An ABS knob drives the M10x1 adjusting screw of a gas regulator through this piece, with up to 3 N m, and the piece is also the stop that limits the pressure. From the top of the regulator's bonnet as datum, its lower end stands at 8 mm when the spring is almost unloaded and must land on the steel when the screw has gone down those 8 mm; in the first position the screw ends at 23.5 mm, and a lock nut 5 mm thick and 16 mm across flats has to fit below that. The knob's hub around it is 25 mm across, it never meets the gas, and 1,500 go out each year.

The stop has to repeat exactly, and ABS would dent against steel, so the metal piece itself lands on the bonnet. I turn it from 18 mm hexagon bar in brass C360, which threads cleanly and doesn't gall on the stainless screw. The knob is moulded around it.

The room from 8 mm to the screw's end is 15.5 mm, and the lock nut takes 5, so 10.5 mm remain. I use 9 mm, which gives nine turns of thread and lets the screw stand proud of the nut.

The middle 6 mm stay hexagonal and carry the torque into the plastic. Both ends are turned down to 16 mm round over 1.5 mm, so the ABS closes over the hexagon above and below and holds it lengthwise. Across its corners the hexagon measures 20.8 mm, which leaves 2.1 mm of plastic in the hub. The thread runs right through, so the knob's place on the screw can be set before the nut is jammed.

The part in CadQuery (millimetres):

```python
"""Knob insert. Its lower end is at z = 0, which in the first position stands 8 mm above the bonnet's top."""

from math import cos, radians

import cadquery as cq

SCREW_THREAD = (10, 1)
INSERT_AF = 18
INSERT_END_D = 16
INSERT_END_L = 1.5
KNOB_INSERT_L = 9


def knob_insert_outside():
    hexagon = (
        cq.Workplane("XY")
        .workplane(offset=INSERT_END_L)
        .polygon(6, INSERT_AF / cos(radians(30)))
        .extrude(KNOB_INSERT_L - 2 * INSERT_END_L)
    )
    return cq.Workplane("XY").circle(INSERT_END_D / 2).extrude(KNOB_INSERT_L).union(hexagon)


result = knob_insert_outside().faces(">Z").workplane().hole(SCREW_THREAD[0])
```
